On a turning welding machine stands an arc screen with a welded frame. Its lower edge is interrupted in the middle, so it needs one rail on the left and one on the right.

Datum: the screen's upright centre line.
- Inner post: 30 mm square, centre line at 430 mm, going up from the rail.
- Outer post: 30 mm square, centre line at 1,360 mm, also going up.
- A 2 mm steel sheet is stitch-welded to one face of the frame. The other face stays open to view.

The corners should be flush and closed against dust. Weight and the machine's stops put about 300 N on the rail. The screen turns about its upright centre line, so a stop pushes the rail square to the sheet. The air around it carries spatter and smoke. 120 a year.

Square tube of 30 mm matches the posts, so all faces of the frame lie flush and the sheet sits flat. I saw it from S355 stock with a 3 mm wall, which stands up to stitch welds with the 2 mm sheet. The section is about 300 mm², so 300 N along the rail makes only 1 MPa. Bending asks more: with all 300 N square to the sheet at the outer post, and the rail held at the inner one, 300 N × 930 mm over a section modulus of about 2,300 mm³ makes 120 MPa. That is a third of the yield strength of S355, so welding sets the wall, not strength.

The centre lines of the posts are 930 mm apart. Both ends are mitred at 45°, which makes the rail 960 mm long on its lower face and 900 mm on its upper one. A mitre closes the tube's end without a cap.

Closed corners trap air, which would blow out through the last weld as it heats. A 5 mm vent in the middle lets it escape. It goes through one wall only, on the face away from the sheet, where nothing covers it. Both rails are the same piece, because its ends are symmetrical.

CAD program (CadQuery, mm):

```python
"""Screen bottom rail.

x runs along the rail from the centre line of one post, not from the screen's centre line; y is up, and the sheet lies on the -z face.
"""

from math import radians, tan
import cadquery as cq

HEAD_TOP = 236
SCREEN_Y, SCREEN_Z, NOTCH_Y = 1375, (10, 1000), 415
SCREEN_TUBE = 30
SCREEN_WALL = 3
VENT_HOLE = 5
FOOT = (280, 50, 12)
RAIL_TOP, RAIL_LOW, RAIL_NOTCH = SCREEN_Z[1] - SCREEN_TUBE / 2, SCREEN_Z[0] + SCREEN_TUBE / 2, HEAD_TOP + FOOT[2] + SCREEN_TUBE / 2
POST_OUT, POST_IN = SCREEN_Y - SCREEN_TUBE / 2, NOTCH_Y + SCREEN_TUBE / 2
SCREEN_TUBES = {"top rail": (2 * POST_OUT, 45, -45), "end post": (RAIL_TOP - RAIL_LOW, 45, -45), "bottom rail": (POST_OUT - POST_IN, 45, -45),
                "inner post": (RAIL_NOTCH - RAIL_LOW, 45, 45), "notch rail": (2 * POST_IN, -45, 45),
                "centre post": (RAIL_TOP - RAIL_NOTCH - SCREEN_TUBE, 0, 0)}

name = "bottom rail"

long, start, end = SCREEN_TUBES[name]
h, a, b = SCREEN_TUBE, tan(radians(start)), tan(radians(end))


def bar(size, corner):
    return (
        cq.Workplane("YZ", origin=(-h, 0, 0))
        .rect(size, size)
        .extrude(long + 2 * h)
        .edges("|X")
        .fillet(corner)
    )


mitres = (
    cq.Workplane("XY")
    .polyline([(-a * h, -h), (long - b * h, -h), (long + b * h, h), (a * h, h)])
    .close()
    .extrude(h, both=True)
)
vent = cq.Workplane("XY", origin=(long / 2, 0, h / 2)).circle(VENT_HOLE / 2).extrude(-2 * SCREEN_WALL)

result = (
    bar(h, 2 * SCREEN_WALL)
    .cut(bar(h - 2 * SCREEN_WALL, SCREEN_WALL))
    .intersect(mitres)
    .cut(vent)  # vent for welding
)
```
